The lower right side of a running robot's torso needs a cover, half the underside included, that bears knocks and dust; 100 a year. Datum is the waist flange's centre, x forward, y left, z up, in mm.

The base plate's side, y −70, offers M3 threads at x 4 and 18, z 5. Above z 146 a side panel follows, about 130 from the middle; two 2.9 tapping screws come inward through it at x −24 and 4, z 165, and need a seat at y −121. The belly panel's edge runs along z 3 below, then up from x 62 at z 22 by 54 at z 70 to 57 at z 146; the battery door's rear edge is y −94 from z 6 up, and a left flank meets this one at y 0. Through the underside, at z −14, pass the pelvis ring, turning within a 127 circle, and two cable bundles near x −30, y −88 that swing as the waist turns ±90°.

This is a large, lightly loaded shell, so I print it in PETG filament, which costs less than powder nylon. The wall is 2.2 mm, with 0.6 mm seams to its neighbours.

Only the base plate offers threads, low down. Two posts reach in to it, with wells for the M3 heads. To hold the top edge, a lug rises behind the side panel to z 172, and the panel's two tapping screws bite into 2.3 mm holes in it. The lug's underside slopes at about 50 degrees, so it needs no support if the shell is printed upright.

The underside has a 132 mm opening, about 2.5 mm clear of the turning pelvis ring. The cables have their own hole, about 37 x 21 mm inside its rim. They rub on its edge whenever the waist turns, so a thicker bead with 1.5 mm rounded edges surrounds it. The bead stands upright, about 12 mm tall from the underside, to cover the shell's cut edge where the side wall rises. Tilted 14 degrees to follow the shell and trimmed flush at z −14, it would lose the whole lower rounding on its inboard side, at y −78, and leave a sharp edge of about 76 degrees that can cut into the cables. The hole in the shell itself is 1.5 mm wider on each side than the bead's, so its square edge stays buried in the bead.

Five upright ribs outside, 8 mm wide and 2 mm proud, stiffen the side wall.

The model, in FreeCAD:

```python
"""Right flank."""

import math
import FreeCAD as App
import Part
from FreeCAD import Vector

SPINE_X = -10  # plane of the shoulders and the neck
WALL, SEAM = 2.2, 0.6  # printed shells, and the gap between two of them
POST_D, WELL_D, WELL_FLOOR = 10.5, 6.6, 2.5  # screw wells of the shells
CLEAR = {2: 2.4, 2.5: 2.9, 3: 3.4, 4: 4.5, 5: 5.5, 6: 6.6, 8: 9}
SHELF_HALF = 70
BASE_T = 10
LEFT = Vector(0, 1, 0)
LUG_Y = 121
LUG_SPOTS = [Vector(SPINE_X + x, LUG_Y, 165) for x in (-14, 14)]
FLANK_SPOTS = [Vector(x, SHELF_HALF, BASE_T / 2) for x in (SPINE_X + 14, SPINE_X + 28)]
LEG_HOLE = (-30, 88)
TORSO_ROWS = [(-14, -70, 78, -94, 94, 3.6), (2, -85, 91, -108, 108, 3.7), (30, -91, 96, -113, 113, 3.7), (90, -94, 100, -117, 117, 3.5), (160, -98, 108, -132, 132, 3.2),
              (215, -103, 111, -141, 141, 3.2), (270, -99, 104, -146, 146, 3.1), (318, -88, 82, -138, 138, 3), (348, -76, 60, -116, 116, 2.8), (370, -65, 45, -74, 74, 2.3), (386, -59, 40, -51, 51, 2.1)]
FLANK_TOP = 146
FLANK_RIBS = range(-44, 40, 20)
BELLY_SIDE = [(200, 3), (66, 3, 24), (52, 70, 200), (64, 240), (200, 240)]
BELLY_LINE = [(142, -10), (142, 122), (90, 198, 60), (0, 222)]  # front view, from the bottom up

XY = App.Rotation()
XZ = App.Rotation(Vector(1, 0, 0), 90)  # side view, normal -y
YZ = App.Rotation(Vector(1, 1, 1), 120)  # front view, normal +x


def polar(r, angle):
    return r * math.cos(math.radians(angle)), r * math.sin(math.radians(angle))


def both(points):
    """Half an outline, completed about its upright axis."""
    return [*points, *((-p[0], *p[1:]) for p in reversed(points) if p[0])]


def shape(points, by=0.0):
    """A face from corners (u, v) or (u, v, radius). A convex one can be grown."""
    marks = []
    for a, b, c in zip([points[-1], *points], points, [*points[1:], points[0]]):
        at = Vector(b[0], b[1], 0)
        u = (Vector(a[0], a[1], 0) - at).normalize()
        v = (Vector(c[0], c[1], 0) - at).normalize()
        angle = u.getAngle(v)
        half = angle / 2
        r = b[2] + by if len(b) > 2 and b[2] else 0
        if by:
            at = at - (u + v) * (by / math.sin(angle))
        if r:
            middle = (u + v).normalize() * (r / math.sin(half) - r)
            marks.append([at + u * (r / math.tan(half)), at + middle, at + v * (r / math.tan(half))])
        else:
            marks.append([at])
    return joined(marks)


def joined(marks):
    """Arcs (three points) and corners (one point), joined by straight lines."""
    edges = []
    for mark, after in zip(marks, [*marks[1:], marks[0]]):
        if len(mark) == 3:
            edges.append(Part.Arc(*mark).toShape())
        if (mark[-1] - after[0]).Length > 1e-6:
            edges.append(Part.LineSegment(mark[-1], after[0]).toShape())
    return Part.Face(Part.Wire(edges))


def oblong(u0, u1, v0, v1, r=0):
    return shape([(u0, v0, r), (u1, v0, r), (u1, v1, r), (u0, v1, r)])


def prism(plane, face, start, end):
    """Extrudes a face between two heights over its plane."""
    solid = face.extrude(Vector(0, 0, end - start))
    solid.Placement = App.Placement(plane.multVec(Vector(0, 0, start)), plane)
    return solid


def section(z, x0, x1, y0, y1, n):
    points = []
    for k in range(24):
        c, s = polar(1, 187.5 + 15 * k)
        r = (abs(c) ** n + abs(s) ** n) ** (-1 / n)
        points.append(Vector((x0 + x1 + (x1 - x0) * r * c) / 2, (y0 + y1 + (y1 - y0) * r * s) / 2, z))
    curve = Part.BSplineCurve()
    curve.interpolate(Points=points, PeriodicFlag=True, Parameters=[float(k) for k in range(25)])
    return Part.Wire([curve.toShape()])


def even(rows):
    """Rows at even steps, on curves that pass through the given ones without overshooting."""
    steps = [math.hypot(b[0] - a[0], max(abs(v - u) for u, v in zip(a[1:5], b[1:5]))) for a, b in zip(rows, rows[1:])]
    rates = [[(v - u) / h for u, v in zip(a, b)] for a, b, h in zip(rows, rows[1:], steps)]
    slopes = [rates[0], *([2 * p * q / (p + q) if p * q > 0 else 0 for p, q in zip(a, b)] for a, b in zip(rates, rates[1:])), rates[-1]]
    out, count = [], min(max(round(sum(steps) / 14), 8), 26)
    for i in range(count):
        s, k = i * sum(steps) / (count - 1), 0
        while k < len(steps) - 1 and s > steps[k]:
            s, k = s - steps[k], k + 1
        t, h = s / steps[k], steps[k]
        out.append([(1 + 2 * t) * (1 - t) ** 2 * a + t * (1 - t) ** 2 * h * p + t * t * (3 - 2 * t) * b + t * t * (t - 1) * h * q
                    for a, b, p, q in zip(rows[k], rows[k + 1], slopes[k], slopes[k + 1])])
    return out


def skin(rows, inset=0.0, past=1.0):
    """A smooth solid through rows. With an inset it is the room inside, and runs past its open ends."""
    if inset:
        near = [(rows[max(k - 1, 0)], rows[min(k + 1, len(rows) - 1)]) for k in range(len(rows))]
        rows = [[r[0], *(r[i] + inset * math.hypot(1, (b[i] - a[i]) / (b[0] - a[0])) * (1 if i % 2 else -1) for i in range(1, 5)), r[5]] for r, (a, b) in zip(rows, near)]
        rows[0][0] -= past
        rows[-1][0] += past
    return Part.makeLoft([section(*r) for r in even(rows)], True, False, False, 8)


def torso_skin(inset=0.0):
    return skin(TORSO_ROWS, inset)


def belly_room(by=0.0):
    return prism(YZ, shape(both(BELLY_LINE), by), 0, 190).common(prism(XZ, shape(BELLY_SIDE, by), -200, 200))


def door_face(by=0.0):
    return oblong(-94 - by, 94 + by, 6 - by, FLANK_TOP + 30, 14)


def make_left_flank():
    bottom = TORSO_ROWS[0][0]
    floor = bottom + WALL
    middle = torso_skin(WALL / 2)

    # The wall with its floor and the openings for waist and cables
    part = torso_skin().common(Part.makeBox(400, 200 - SEAM / 2, FLANK_TOP + 30, Vector(-200, SEAM / 2, -30)))
    part = part.cut(torso_skin(WALL).common(Part.makeBox(400, 400, 200, Vector(-200, -200, floor))))
    part = part.cut(Part.makeCylinder(66, 6, Vector(0, 0, floor - 5)))
    x, y = LEG_HOLE
    part = part.cut(prism(XY, oblong(x - 20, x + 20, y - 12, y + 12, 11), floor - 5, 0))  # its edge is buried in the flank's bead

    part = part.cut(belly_room(SEAM))
    part = part.cut(prism(YZ, door_face(SEAM), -200, 0))

    lug = shape([(LUG_Y - 7, FLANK_TOP - 8), (140, FLANK_TOP - 42), (140, FLANK_TOP - 4), (LUG_Y, FLANK_TOP - 4), (LUG_Y, 172), (LUG_Y - 7, 172)])
    part = part.fuse(prism(YZ, lug, SPINE_X - 21, SPINE_X + 21).common(middle))
    for at in LUG_SPOTS:
        part = part.cut(Part.makeCylinder(2.3 / 2, 7, at, LEFT * -1))

    # The bead round the cables' hole is upright, so that the trim flush with the underside takes only 0.05 off its lower rounding.
    bead = prism(XY, oblong(x - 22, x + 22, y - 14.5, y + 14.5, 13), bottom - 0.05, bottom + 11.95)
    bead = bead.cut(prism(XY, oblong(x - 18.5, x + 18.5, y - 10.5, y + 10.5, 9.5), bottom - 0.05, bottom + 11.95))
    bead = bead.makeFillet(1.5, [e for e in bead.Edges if e.BoundBox.ZLength < 1])
    part = part.fuse(bead.common(Part.makeBox(100, 100, 20, Vector(x - 50, y - 50, bottom))))

    outside = torso_skin(-2.0)
    for x in FLANK_RIBS:
        rib = prism(XZ, oblong(x - 4, x + 4, 24, FLANK_TOP - 16, 3), -160, -60)
        part = part.fuse(rib.common(outside).cut(middle))
    part = part.removeSplitter()

    # Posts from the shell down to the frame, each with a well for the head of its screw
    for at in FLANK_SPOTS:
        part = part.fuse(Part.makeCylinder(POST_D / 2, 110, at, LEFT).common(middle))
        part = part.cut(Part.makeCylinder(WELL_D / 2, 120, at + LEFT * WELL_FLOOR, LEFT))
        part = part.cut(Part.makeCylinder(CLEAR[3] / 2, 6, at - LEFT, LEFT))
    return part


left = make_left_flank()

result = left.mirror(Vector(0, 0, 0), Vector(0, 1, 0))
Part.show(result)
```
